Two of a quadcopter's four rotors turn anticlockwise seen from above and need this propeller, of the 3.5-inch class with 2.5-inch pitch, which gives up to 6 N at some 36,000 rpm. It sits on a flat motor top round a 1.5 mm shaft that stands 3.5 mm proud, and is driven with 0.04 N·m through two M2 x 8 screws, 5 mm apart, whose threads in the motor are 2.9 mm deep. The nearest fixed part is 46.5 mm from the axis; pilots break propellers often, and the first fit alone takes 6,000 a year.

The blades must be thin, tough and cheap to replace, which points to injection moulded PA6. Three blades reach a 45 mm radius and leave 1.5 mm to the nearest part.

Spin sets the root. A blade of about 0.33 g, centred some 20 mm out, pulls with 94 N at 36,000 rpm, or about 10 MPa over 9 mm². Thrust bends the blade on top of that, so the section is 1.6 mm thick, measured upright, where it leaves the hub and thins to 0.6 mm at the tip, the least that the mould fills. Strength in spin is to be tested.

The chord is widest, 11 mm, at 14 mm radius and narrows outward. The twist holds the pitch near 2.5 inches over the outer half.

The hub is 5.4 mm high, so an M2 x 8 screw enters the motor by 2.6 mm and doesn't run out of thread. Its 1.55 mm bore centres on the shaft, and its side has 1° of draft.

The model, in CadQuery:

```python
"""Anticlockwise propeller. The screws' holes lie on x."""

import math
import cadquery as cq

M2_CLEAR = 2.2
PROP_SCREWS = 5  # standard T-mount: two M2 holes 5 apart round a 1.5 shaft
HUB_D, HUB_H, HUB_BORE, BLADES, BLADE_ANGLE = 9.4, 5.4, 1.55, 3, 35
BLADE_EDGE = 0.3
SWELL = [(0, 0), (0.06, 0.65), (0.3, 1), (0.7, 0.85), (0.92, 0.5), (1, 0)]  # share of the chord and of the thickness
BLADE = [  # radius, leading edge (y, z), trailing edge (y, z), thickness, camber; the tip keeps the mould's least wall
    (2.6, (3.3, 4.5), (-2.9, 0.9), 1.7, 0.2),
    (8, (4.7, 4.8), (-3.6, 0.6), 1.5, 0.4),
    (14, (5.7, 4.9), (-4.5, 0.5), 1.3, 0.5),
    (22, (6, 4.6), (-3.4, 0.6), 1.1, 0.5),
    (30, (5.7, 3.7), (-2.1, 1), 0.9, 0.4),
    (37, (5.3, 3), (-0.8, 1.3), 0.7, 0.3),
    (42, (4.7, 2.6), (-0.2, 1.4), 0.65, 0.2),
    (44, (3.7, 2.3), (0, 1.5), 0.6, 0.1),
    (44.9, (2, 1.9), (0.1, 1.6), 0.6, 0),
]
DRAFT = 1


def on_camber(radius, lead, trail, camber, s):
    """The point of a section's mean line at the share s of its chord."""
    return cq.Vector(radius, lead[0] + s * (trail[0] - lead[0]), lead[1] + s * (trail[1] - lead[1]) + 4 * s * (1 - s) * camber)


def blade_section(radius, lead, trail, thickness, camber):
    """A cambered aerofoil, thickest a third behind the leading edge."""
    def skin(side):
        half = lambda swell: cq.Vector(0, 0, side * (BLADE_EDGE + swell * (thickness - BLADE_EDGE)) / 2)
        points = [on_camber(radius, lead, trail, camber, s) + half(swell) for s, swell in SWELL]
        return cq.Edge.makeSpline(points, parameters=[s + math.sqrt(s) for s, _ in SWELL])
    back, face = skin(1), skin(-1)
    return cq.Wire.assembleEdges([
        back,
        cq.Edge.makeLine(back.endPoint(), face.endPoint()),
        face,
        cq.Edge.makeLine(face.startPoint(), back.startPoint()),
    ])


propeller = cq.Workplane("XY").circle(HUB_D / 2).extrude(HUB_H, taper=DRAFT)

blade = cq.Workplane(obj=cq.Solid.makeLoft([blade_section(*row) for row in BLADE]))
for i in range(BLADES):
    propeller = propeller.union(blade.rotate((0, 0, 0), (0, 0, 1), BLADE_ANGLE + i * 360 / BLADES))

propeller = (
    propeller.faces(">Z").workplane(origin=(0, 0, 0))
    .hole(HUB_BORE)
    .rarray(PROP_SCREWS, 1, 2, 1)
    .hole(M2_CLEAR)
)

result = propeller
```
